The short-circuit release of a 10 A breaker needs a winding in series with the load: about 1,300 ampere-turns at 100 A, and about 0.5 W lost at 10 A.

Datum, mm: X along the plunger's axis from the inner face of the yoke's first leg, Y away from the rail, Z across the pole.

- The plunger's sleeve is 6.8 in diameter.
- The yoke's second leg starts at X 20.9, is 1.2 thick and 10 wide, and ends at Y 4.8. Its floor is at Y -6.5. The first leg is only 6 wide below Y -3.3.
- Current enters from a 1 mm strip centred on Y -5.8, whose edge at Z 3.5 is free from X -4.9 to -2.1.
- It leaves to a terminal plate with a flat face at X 27.4, Y -13 to -6.4, Z ±5.5.
- The housing wall is at Z 7.5.

Keep 0.5 clear of the yoke, which is live. We make 600,000 of these a year.

Thirteen turns give 13 x 100 = 1,300 ampere-turns. Enamelled copper wire of 1.3 mm keeps the loss down: the turns are 13 x π x 8.3 = 339 mm long, so 0.0175 x 0.339 / 1.33 = 4.5 milliohms, or 0.45 W at 10 A. The leads add about 0.05 W.

The wire is wound and its leads are bent in one piece, so there are no joints except at the two ends. The bore is 7 mm, 0.1 mm clear of the sleeve all round. A pitch of 1.38 mm leaves 0.08 mm between turns for the enamel. The winding takes 19.2 mm of the 20.9 mm between the yoke's legs.

A whole number of turns puts both leads in one plane at Z 4.15. The winding is left-handed, so the wire rises on that side: it comes in from below and goes out above without doubling back.

The first lead passes beside the yoke's narrow neck and lies against the strip's edge. The other crosses over the second leg and runs down the terminal's face. Both ends are welded. The leads bend at 2.4 mm radius. The second lead crosses at Y 6.2, so that its first bend passes 0.56 mm from the upper inner edge of the yoke's second leg. A crossing at Y 6.1 would leave 0.48 mm, 0.02 mm short of the 0.5 asked.

CAD program (CadQuery, mm):

```python
"""Coil. The brief's datum lies at X 0.7, Y 39.5, Z 0 here."""

import cadquery as cq

TERMINAL_X = 34
TERMINAL_T = 1.5
TERMINAL_PATH = [(5.9, 35.05), (-5.15, 35.05), (-5.15, 22.25), (5.15, 22.25), (5.15, 34.25)]
FIXED_PATH = [(-1.4, 33.7), (-5.7, 33.7), (-5.7, 24.5), (-1.8, 24.5), (3, 31.3), (22, 31.3)]
YOKE_PATH = [(0.1, 44.5), (0.1, 32.4), (22.2, 32.4), (22.2, 44.3)]
YOKE_T = 1.2
SOLENOID_AT = (YOKE_PATH[0][0] + YOKE_T / 2, 39.5)
COIL_WIRE, COIL_R, COIL_PITCH, COIL_TURNS, COIL_X = 1.3, 4.15, 1.38, 13, 1.9  # pulls 1.8 N at 100 A; trips at 85 to 125 A as friction varies
COIL_END = COIL_X + COIL_TURNS * COIL_PITCH
WEB_X = TERMINAL_X + TERMINAL_PATH[1][0] - TERMINAL_T / 2
COIL_IN = [(-4, FIXED_PATH[0][1]), (COIL_X, FIXED_PATH[0][1]), (COIL_X, SOLENOID_AT[1])]
COIL_OUT = [(COIL_END, SOLENOID_AT[1]), (COIL_END, 45.7), (WEB_X - COIL_WIRE / 2, 45.7), (WEB_X - COIL_WIRE / 2, 28)]
LEAD_BEND_R = 2.4

turns = cq.Wire.makeHelix(COIL_PITCH, COIL_PITCH * COIL_TURNS, COIL_R, lefthand=True).moved(
    cq.Location(cq.Plane((COIL_X, SOLENOID_AT[1], 0), (0, 0, 1), (1, 0, 0)))
)
lead_in = (
    cq.Workplane("XY", origin=(0, 0, COIL_R))
    .moveTo(*COIL_IN[0])
    .lineTo(COIL_IN[1][0] - LEAD_BEND_R, COIL_IN[1][1])
    .tangentArcPoint((LEAD_BEND_R, LEAD_BEND_R))
    .lineTo(*COIL_IN[2])
    .wire()
    .val()
)
lead_out = (
    cq.Workplane("XY", origin=(0, 0, COIL_R))
    .moveTo(*COIL_OUT[0])
    .lineTo(COIL_OUT[1][0], COIL_OUT[1][1] - LEAD_BEND_R)
    .tangentArcPoint((LEAD_BEND_R, LEAD_BEND_R))
    .lineTo(COIL_OUT[2][0] - LEAD_BEND_R, COIL_OUT[2][1])
    .tangentArcPoint((LEAD_BEND_R, -LEAD_BEND_R))
    .lineTo(*COIL_OUT[3])
    .wire()
    .val()
)
path = cq.Wire.assembleEdges([*lead_in.Edges(), *turns.Edges(), *lead_out.Edges()])

# enamelled wire, drawn bare
result = (
    cq.Workplane("YZ", origin=(*COIL_IN[0], COIL_R))
    .circle(COIL_WIRE / 2)
    .sweep(path, transition="transformed")
)
```
